In each of a wafer tool's six slot valves (72 a year), one air cylinder of 630 N and 75 mm stroke, with an end lock, lifts this part, which carries the gate up to a 32 mm high slit and, over the last 20 mm, presses the halted gate 2 mm onto its seat against 1.1 kN of air, in vacuum without grease. With the gate shut, measured from the slit's middle and the valve's hub-side face, the hub-side wall's inner face is at 10 mm, and the gate's ears, 60.2 to 76.2 mm to either side, have 10.1 mm slots centred at 28 mm that lean 1:10 toward the hub as they rise. The rod (M10 x 1) and a 26 mm bellows join 39 mm below at 24 mm; above them a 14 mm spring, 38 mm long, pushes up a gate lug 20 mm wide, 21 mm above the middle, and an 8.5 mm screw head, 5 mm high on the gate's back at 40 mm, 32 mm aside and 10 mm below, must limit its 20 mm of travel.

A wedge at each end turns the last 20 mm of lift into 2 mm of pressing. With friction of 0.1 at wedges and back, the force is 630 N / (0.1 + 0.2) = 2.1 kN, well over the air's 1.1 kN. The same friction, 0.2 for both faces, outweighs the 1:10 slope, so the wedges do not slip back. But DLC can fall below 0.05 a face in vacuum, and then only the cylinder holds them: its air must stay on while the gate is shut, and its end lock must catch there in case the air fails.

Each wedge is 10 mm thick, 34 mm high and stands out 16 mm; half the force bends it to 15 MPa. The flat back takes the reaction on the hub-side wall. It is 58 mm high, so it bridges the slit with 13 mm to spare below and 8.5 mm above, up to a bevel that keeps its top edge from catching there.

The body is milled from 316L, because the bellows is welded to its boss. A boss solid for its full 10 mm would draw off the weld's heat while the bellows' thin foil burns through. So a groove 1.5 mm wide and 2 mm deep runs all round it, 0.6 mm above its end face, and leaves a 0.6 mm lip to weld to. The boss is 26 mm across, like the bellows, so that lip and foil meet edge to edge. Wedges and back are DLC-coated to slide dry; the boss stays bare. A bore holds the spring, a notch clears the lug, and the end of a slot stops the screw head after 20 mm.

The model, in CadQuery:

```python
"""Gate carrier. Its back bears on the hub-side wall while the wedges at its ends press the gate onto the opposite one."""

import cadquery as cq

M10_FINE = (10, 1)
VALVE_T = 60
VALVE_LOW = -138
VALVE_WALL = 10
STEM_X = 24
GATE_HALF = 29
GATE_LIFT = 2
CARRIER_W = 120
CARRIER_FOOT = -39
CARRIER_FRONT = 35
WEDGE_SLOPE, WEDGE_X, WEDGE_T, WEDGE_HALF, WEDGE_W = 0.1, 28, 10, 17, 16  # 1 in 10 locks itself only with friction over 0.05 a face
GATE_LUG_Z, GATE_STOP_AT, GATE_SPRING = 21, (32, -10), (14, 1.4, 38, 72)  # spring: outside, wire, fitted and free length, 44 to 18 N
GATE_BELLOWS = (16, 26, CARRIER_FOOT - VALVE_LOW)
LIP_T, LIP_GROOVE = 0.6, (1.5, 2)  # lip: what the bellows is welded to; groove behind it: wide, deep
WEDGE_RUN = GATE_LIFT / WEDGE_SLOPE


def wedge(thick, low, high):
    """A band in (x, z) that leans away from the seat as it rises."""
    return [(WEDGE_X + side * thick / 2 - WEDGE_SLOPE * z, z) for side, z in ((-1, low), (1, low), (1, high), (-1, high))]


def carrier_lead_in():
    return [(VALVE_WALL - 1, GATE_HALF - 10), (VALVE_WALL + 1.4, GATE_HALF + 2), (VALVE_WALL - 3, GATE_HALF + 2), (VALVE_WALL - 3, GATE_HALF - 10)]


def stem_rod(d, start, end):
    """A round bar on the stem's axis."""
    return cq.Workplane("XY", origin=(STEM_X, 0, start)).circle(d / 2).extrude(end - start)


def window(w, h, r, at):
    """A round-cornered opening along x."""
    return cq.Workplane("YZ").center(*at).rect(w, h).extrude(VALVE_T).edges("|X").fillet(r)


half, (y, z) = CARRIER_W / 2, GATE_STOP_AT

body = cq.Workplane("YZ", origin=(VALVE_WALL + 0.1, 0, 0)).rect(CARRIER_W, 2 * GATE_HALF).extrude(CARRIER_FRONT - VALVE_WALL - 0.1)
wedges = (
    cq.Workplane("XZ")
    .polyline(wedge(WEDGE_T, -WEDGE_HALF, WEDGE_HALF))
    .close()
    .extrude(half + WEDGE_W, both=True)
    .edges("|Y")
    .fillet(2)
)
lead_in = cq.Workplane("XZ").polyline(carrier_lead_in()).close().extrude(half, both=True)

# A tapped hole; its core hole goes two pitches deeper than the thread.
d, pitch = M10_FINE
thread_end = CARRIER_FOOT + 9.6

# The groove keeps the weld's heat in the lip.
wide, deep = LIP_GROOVE
groove_ends = (CARRIER_FOOT + LIP_T, CARRIER_FOOT + LIP_T + wide)
lip_groove = stem_rod(GATE_BELLOWS[1] + 1, *groove_ends).cut(stem_rod(GATE_BELLOWS[1] - 2 * deep, *groove_ends))

result = (
    body.union(wedges)
    .cut(lead_in)
    .union(stem_rod(GATE_BELLOWS[1], CARRIER_FOOT, -GATE_HALF))  # flush with the bellows' edge
    .cut(lip_groove)
    .cut(window(40, 40, 8, (0, GATE_LUG_Z + 16)))  # for the gate's lug
    .cut(stem_rod(GATE_SPRING[0] + 3, GATE_LUG_Z - GATE_SPRING[2], GATE_HALF))
    .cut(window(16, WEDGE_RUN + 12.5, 5, (y, z + WEDGE_RUN / 2 - 2)))  # for the head of the gate's stop screw
    .cut(stem_rod(d, CARRIER_FOOT, thread_end))
    .cut(stem_rod(d - pitch, CARRIER_FOOT, thread_end + 2 * pitch))
)
```
